This piece joins the top of a lift cylinder's barrel to the nut that holds the rod's gland. Heights are from the barrel's end face.

- Barrel: 55 outside, reaching up to 0.
- Gland: 51 diameter, from 0 to 36, centred by the barrel and not by you. It carries an O-ring 48 × 2 in a groove of 48.8 diameter, from 15 to 17.7. The ring needs about 20 % squeeze and must slide in from above unharmed.
- Nut: M55 × 1.5, its thread from 36 to 50, its head's underside at 53.
- Breather: M5 with a 4 mm thread, at height 4.

At the relief pressure the piston pushes the gland against the nut with 20.7 kN. No oil pressure reaches this room. A mast column's flat back stands 33 from the cylinder's axis. Two per truck, 200 a year.

I turn it from S355 hollow bar, 60 outside, which leaves 3 to the column. A socket 20 deep slips over the barrel with 0.2 of play and is welded at its lower edge. The wall there is the thinnest section, 434 mm², and carries 20,700 / 434 = 48 MPa.

The O-ring's seat is 52, so the 2 mm cord is squeezed to 1.6. Above it a 13° cone opens to 53.4, the width between the thread's crests. The ring is 52.8 across in its groove, so it passes the thread without touching it. The seat also stands 0.5 clear of the gland all round, which leaves the centring to the barrel.

The M55 × 1.5 thread fills the top 19 mm. The neck ends at 52, so the nut presses on the gland before its head can touch. The vent lies below the O-ring.

The part in FreeCAD (millimetres):

```python
"""Cylinder neck. Welded over the tube's end, which lies at z = 0; threaded M55 x 1.5 for the nut. It stands clear of the gland all round, and only the O-ring touches its seat."""

import FreeCAD as App
import Part
from FreeCAD import Vector

TUBE_D = 55
NECK_D = 60


def turned(*corners):
    """The half section (radius, z) of a round piece."""
    points = [Vector(x, 0, z) for x, z in corners]
    return Part.Face(Part.makePolygon(points + points[:1]))


NECK_L = 52
SOCKET_L = 20
NUT_THREAD = 55
THREAD_L = 19
VENT_AT = 4
O_SEAT = (52, 23, 26)

r, socket, thread, core = NECK_D / 2, TUBE_D / 2 + 0.1, NUT_THREAD / 2, NUT_THREAD / 2 - 0.54 * 1.5
seat, start, end = O_SEAT
section = turned((socket, -SOCKET_L), (r, -SOCKET_L), (r, NECK_L - 0.5), (r - 0.5, NECK_L), (thread, NECK_L), (thread, NECK_L - THREAD_L), (core, NECK_L - THREAD_L),
                 (core, end), (seat / 2, start), (seat / 2, 0), (socket, 0))
part = section.revolve(Vector(0, 0, 0), Vector(0, 0, 1), 360)
part = part.cut(Part.makeCylinder(5 / 2, NECK_D, Vector(0, 0, VENT_AT), Vector(-1, 0, 0)))  # for the breather

result = part
Part.show(result)
```
